- This cross-member ties the two rear posts of a benchtop instrument together and carries the back of its plastic roof.
- Datum: the middle between the posts, at the height of their tops.
- Each post top has M5 threads 12 mm to front and rear, and a 5 mm dowel between them, all 234 mm from the middle.
- Two side rails meet it from below, 210 mm from the middle, with M5 threads 10 mm to front and rear.
- The roof rests on it, 12 mm above the post tops. The roof's flat underside ends 241 mm from the middle, where its corner radius begins.
- Accessories screw down through roof holes 70 mm either side of the middle, M5.
- Load: a hand pressing with 100 N at mid-span.
- Make 40 a year.

Posts and roof fix the thickness at 12 mm, which is a stock size of 6061 tooling plate, already flat on both faces. I mill a plain bar 480 x 40 mm from it.

At mid-span, 100 N gives 100 x 468 / 4 = 11.7 N m. Over a section modulus of 960 mm³ that is 12 MPa, with about 0.5 mm of sag.

The roof lies directly on the top face, so all eight M5 heads sink into 6 mm counterbores. The 480 mm length stops 1 mm short of the roof's corner radius on each side. This leaves only 1.25 mm of metal outside the end counterbores, which is acceptable because the dowels take the side load: both of them across the rail, and the one in the round hole along it.

The m6 pins held in the posts measure 5.004 to 5.012 mm, so a 5 mm hole does not slip over them. One dowel hole is therefore reamed to 5.05 mm, which leaves about 0.04 mm of play. A second round hole would need the 468 mm between the pins right to about 0.04 mm, so the other pin gets a slot, 5.05 mm wide, with 1 mm of run along the rail. Two M5 threads go right through for accessories.

The part in OpenSCAD (millimetres):

```openscad
// Rear rail.

$fn = 96;

ROOF_HOLE_Y = 70;
REAR_POST_X = 232;
DECK_T = 12;
DECK_Y = 240;
DECK_REAR = 66;
POST_W = 40;
POST_BOLT_X = 12;
UPPER_BOLT_Y = 234;
SIDE_RAIL_Y = 210;
SIDE_RAIL_X = [30, 55, 222, 242];
PIN_HOLE_D = 5.05;  // slips over a 5 m6 dowel
SLOT_RUN = 1;
CLEAR = 5.5;  // M5
SINK = 9.5;
SINK_DEPTH = 6;
THREAD_D = 5;
CORNER_R = 3;
SIDES = [-1, 1];
THROUGH = DECK_T + 1;
eps = 0.01;

UPPER_BOLTS = [for (s = SIDES, k = SIDES) [k * POST_BOLT_X, s * UPPER_BOLT_Y]];
SIDE_RAIL_BOLTS = [
    for (x = SIDE_RAIL_X, s = SIDES)
        if (x > DECK_REAR) [x - REAR_POST_X, s * SIDE_RAIL_Y]
];

// Holes down from the top face.
module drill(places, d, depth) {
    for (p = places)
        translate([p[0], p[1], DECK_T - depth])
            cylinder(d = d, h = depth + eps);
}

module counterbore(places) {
    drill(places, CLEAR, THROUGH);
    drill(places, SINK, SINK_DEPTH);
}

// A block with its upright edges rounded.
module block(w, d, h, radius) {
    linear_extrude(h)
        offset(r = radius)
            square([w - 2 * radius, d - 2 * radius], center = true);
}

difference() {
    block(POST_W, 2 * DECK_Y, DECK_T, CORNER_R);

    counterbore(concat(UPPER_BOLTS, SIDE_RAIL_BOLTS));
    drill([for (s = SIDES) [0, s * ROOF_HOLE_Y]], THREAD_D, THROUGH);  // accessory threads
    drill([[0, -UPPER_BOLT_Y]], PIN_HOLE_D, THROUGH);  // reamed

    // the slot takes up errors in the pins' spacing
    hull()
        drill([for (s = SIDES) [0, UPPER_BOLT_Y + s * SLOT_RUN / 2]], PIN_HOLE_D, THROUGH);
}
```
